- Covers the gap and the screws at a wrist joint of a robot arm, and keeps drips and dirt off them.
- Two links, each 64 mm across, face each other with 5 mm between their rims. One stays still while the other turns.
- In that gap the joint's own rim is 61.6 mm across.
- On each link a row of countersunk screws lies 7 mm from the middle of the gap, with heads 6.7 mm wide, sunk in countersinks that are 7.5 mm wide at the skin.
- At one joint a collar begins 11.5 mm from the middle. Up to there, 69 mm across is free.
- It must come off by hand for service, with the arm assembled.
- No load but its own grip.
- 60 a year.

To come off an assembled arm, the ring has to open, so it is a band with a 1 mm split. It is 22 mm wide. The countersinks reach 10.75 mm from the middle, so a ring of 21 mm would cover the screws' heads but leave 0.25 mm of each countersink open to drips. This one reaches 11 mm, which covers them and stops 0.5 mm short of the collar.

It may hold only one of the links. On the still side the bore is 63.4 mm and springs onto the 64 mm skin. On the other side it is 64.6 mm, and the link turns free. A rib inside drops into the gap between the rims with 0.2 mm at each side, so the ring can't wander. Slipped that far, it still reaches 10.8 mm on the short side and stays 0.3 mm off the collar; with 0.3 mm of play it could bare the countersinks by 0.05 mm. The rib's bore of 61.8 mm clears the joint's rim.

I print it in PETG, which bends without cracking. It stands upright, so that opening it stretches the layers along their length instead of pulling them apart. The rib's lower flank slopes at 45° and prints without support. The outside is 66.6 mm across.

The part in CadQuery (millimetres):

```python
"""Small joint ring."""

import cadquery as cq

SEAT_WALL = 4
SEAT_FROM = 2.5
RING_GROOVE = 1.2  # between the rims of two links

SEAT = 28  # radius that fits the link
RING = 11  # half width of the grey ring

link = SEAT + SEAT_WALL

grip, rib, free, outer, half = link - 0.3, link - RING_GROOVE + 0.1, link + 0.3, link + 1.3, SEAT_FROM - 0.2
ring = (
    cq.Workplane("XZ")
    .polyline([
        (grip, -RING),
        (outer - 0.3, -RING), (outer, -RING + 0.3),
        (outer, RING - 0.3), (outer - 0.3, RING),
        (free, RING),
        (free, half),
        (rib, half),
        (rib, grip - rib - half),
        (grip, -half),
    ])
    .close()
    .revolve(360, (0, 0), (0, 1))
    .cut(cq.Workplane("XY").box(1, outer + 1, 3 * RING, centered=(True, False, True)))
)

result = ring
```
